- Hook that holds a tanker adapter's rim in a coupler; four share the load. Datum: the pivot pin's axis. "In" is toward the coupler's axis, 85 mm away; "up" is toward the mouth.
- Pivot: 6 mm pin across a window 25 mm wide.
- Rim: its edge is 2.5 mm in, its face 6.5 mm up, and it is up to 11.5 mm thick with a 45 degree back. Its front corner is bevelled to suit the coupler's floor, which rises at 45 degrees from 8.7 mm in to 2.2 mm in.
- The rim's face must press the latch shut as it arrives.
- An 8 mm spring, 13.5 mm in and 2 mm below the pivot, pushes up with 25 N and opens the latch by 17 degrees.
- Locked by a collar bore 9 mm out, reaching 25 mm up. Open, it must hook into a groove in that collar, 11 to 14 mm out and 12 to 14 mm up.
- Load: 5.1 kN along the coupler's axis; 7.4 kN peak.
- Solvent splashes, outdoors. 6,000 a year.

One small profile has to do four jobs: hook, tail, heel and pivot. At 6,000 a year in stainless, that suits investment casting in 316. The wax die draws on a slant to clear hook and tail. The pivot hole is then drilled and reamed to 6.4 mm, and the latch is tumbled and PTFE coated so that it slides on rim and collar.

- The hook reaches 8 mm in from the pivot, so it overlaps the rim by 5.5 mm.
- The tail runs in under the rim's face. The adapter pushes it down and so closes the hook, while the spring below opens it again. Its crest is 6.5 mm up, level with the rim's face, and the hook is 18.5 mm up at the rim's edge. That gap of 12 mm takes an 11.5 mm rim with 0.5 mm to spare. A crest 0.7 mm higher leaves only 11.3 mm, and such a rim then locks only by using up the play on the pin.
- The heel stands 8.6 mm out, 0.4 mm inside the locking bore. The corner under it is cut back to catch the collar's groove.

The latch is 24 mm wide, which leaves 0.5 mm each side in its window. Its faces are curved about the coupler's axis, so they bear across the width on rim and bore. Flat ones would touch the rim only at the middle and the bore only on two corners.

CAD program (FreeCAD, mm):

```python
"""Latch. Its outline wraps the circles in LATCH: radius from the coupler's axis, height above the coupler's flange face, size (negative is hollow).
The finished part is moved so that the pivot's axis is at the origin, with +x out and +z up."""

import math
import FreeCAD as App
import Part
from FreeCAD import Vector

LENGTH = 181
RIM_R = 106.3
PIVOT_R = 85
PIVOT_Z = 118
LATCH_W = 24
LATCH_HOLE = 6.4
TAIL_Z = 116
LATCH = [(68, TAIL_Z + 3, 3), (76, TAIL_Z - 2, -2), (PIVOT_R, PIVOT_Z, 6.3), (89.4, 133.7, -0.7), (92.9, 133.7, 0.5), (92.1, 141, 1.5), (79.4, 143, 2.4),
         (82, 134.9, -1.5), (79, 128.6, -4), (75.5, 125.3, -3.5), (69.5, 122, 2.5), (67.5, 122, 2.5)]  # the last two make the tail's crest, level with the rim's face at 124.5


def tangents(circles):
    """The straights of a belt laid anticlockwise round the circles."""
    runs = []
    for (x0, y0, r0), (x1, y1, r1) in zip(circles, circles[1:] + circles[:1]):
        a = math.atan2(y1 - y0, x1 - x0) + math.asin((r0 - r1) / math.hypot(x1 - x0, y1 - y0))
        runs.append((Vector(x0 + r0 * math.sin(a), 0, y0 - r0 * math.cos(a)), Vector(x1 + r1 * math.sin(a), 0, y1 - r1 * math.cos(a))))
    return runs


def belt(circles):
    runs = tangents(circles)
    edges = []
    for run, following, (x, z, r) in zip(runs, runs[1:] + runs[:1], circles[1:] + circles[:1]):
        centre = Vector(x, 0, z)
        outward = (run[1] + following[0]) * 0.5 - centre  # every arc is less than a half turn
        middle = centre + outward * (abs(r) / outward.Length)
        edges.append(Part.LineSegment(run[0], run[1]).toShape())
        edges.append(Part.Arc(run[1], middle, following[0]).toShape())
    return Part.Face(Part.Wire(edges))


def latch_casting():
    # curved to the adapter's rim and the collar's bore
    ring = belt(LATCH).revolve(Vector(0, 0, 0), Vector(0, 0, 1), 40)
    ring = ring.rotated(Vector(0, 0, 0), Vector(0, 0, 1), -20)
    slab = Part.makeBox(2 * RIM_R, LATCH_W, 2 * LENGTH, Vector(-RIM_R, -LATCH_W / 2, -LENGTH))
    return ring.common(slab).translated(Vector(-PIVOT_R, 0, -PIVOT_Z))


half_hole = Part.makeCylinder(LATCH_HOLE / 2, LATCH_W, Vector(0, 0, 0), Vector(0, 1, 0))
pivot_hole = half_hole.fuse(half_hole.mirror(Vector(0, 0, 0), Vector(0, 1, 0)))

result = latch_casting().cut(pivot_hole)
Part.show(result)
```
